We need the fixed half of a slipping clutch that saves a toy's gears when a child holds its leg. It turns with a 3 mm hexagon shaft and faces a 3.5 mm thick gear with a 5.75 mm bore, whose face (the datum) has six radial grooves 0.84 mm deep, with 45° flanks and 0.68 mm wide floors, between radii of 3.7 and 5.7 mm; a spring of 6.4 mm inside diameter pushes the gear's back with up to 6.4 N, and a clip on the shaft takes the thrust 1.5 mm beyond the datum. A pinion 6.4 mm across runs alongside, 9.9 mm from the shaft, the clutch slips at up to 74 mN m, and 100,000 are needed a year.

This piece must take the gear's drive through its grooves, let it ride up and click over, and carry it while it slips. Acetal suits the rubbing, and moulding forms the ridges and the hexagon bore together.

The disc is 12 mm across, which leaves 0.7 mm to the neighbouring pinion, and 1.5 mm thick, to reach the clip. Six ridges, 0.8 mm high with 45° flanks, fill the grooves with a little clearance. At 74 mN m each takes 74/(6 × 4.7) = 2.6 N, which is little for a root 2.2 mm wide.

A 5.6 mm hub carries the gear, so that it turns on a round bearing and not on the shaft's corners. The hub is 7 mm long: half lies in the gear, and the rest centres the spring. The hexagon bore is 2.95 mm across flats, a light press that stops rattle. Its lead-in, 3.9 mm across at 45°, is in the disc's outer face: the clip is fitted first and the ring is pressed on toward it, disc first. With a lead-in at the hub's end, the shaft would enter at a sharp edge, in a bore 0.05 mm smaller than itself. The clip, 6 mm across, bears round the lead-in.

The part in CadQuery (millimetres):

```python
"""Clutch ring."""

import math
import cadquery as cq

DRAFT = 0.6
LEAD_IN = 0.3
SHAFT_AF = 3
GRIP = 0.05
CLUTCH_D, CLUTCH_T, CLUTCH_HUB_D, CLUTCH_HUB_L, CLUTCH_TEETH, CLUTCH_TOOTH = 12, 1.5, 5.6, 7, 6, 0.8


def peg(d, z0, z1, draft=DRAFT):
    """A round boss or core pin, d across at z0, which narrows toward z1."""
    high = abs(z1 - z0)
    end_radius = d / 2 - high * math.tan(math.radians(draft))
    cone = cq.Solid.makeCone(d / 2, end_radius, high, cq.Vector(0, 0, z0), cq.Vector(0, 0, z1 - z0))
    return cq.Workplane(obj=cone)


def clutch_teeth(z):
    """Radial ridges under the face at z, with flanks of 45 degrees."""
    crest, deep = 0.3, CLUTCH_TOOTH
    ridge = (
        cq.Workplane("YZ")
        .workplane(offset=CLUTCH_HUB_D / 2 + 1)
        .polyline([(-crest, z - deep), (crest, z - deep), (crest + deep, z), (-crest - deep, z)])
        .close()
        .extrude(1.8)
    )
    return [ridge.rotate((0, 0, 0), (0, 0, 1), 360 * k / CLUTCH_TEETH) for k in range(CLUTCH_TEETH)]


ring = cq.Workplane("XY").circle(CLUTCH_D / 2).extrude(CLUTCH_T)

# A peg that something is slipped on, with a lead-in at its end.
pivot = peg(CLUTCH_HUB_D, 0, -CLUTCH_HUB_L).faces("<Z").edges().chamfer(LEAD_IN)
ring = ring.union(pivot)
for tooth in clutch_teeth(0):
    ring = ring.union(tooth)

# The pressed seat on the crank shaft, with its lead-in.
# the ring is pressed on disc first
ring = (
    ring.faces(">Z")
    .workplane(origin=(0, 0, CLUTCH_T))
    .polygon(6, 2 * (SHAFT_AF - GRIP) / math.sqrt(3))
    .cutThruAll()
    .cut(peg(SHAFT_AF + 0.9, CLUTCH_T, CLUTCH_T - 0.6, 45))
)

result = ring
```
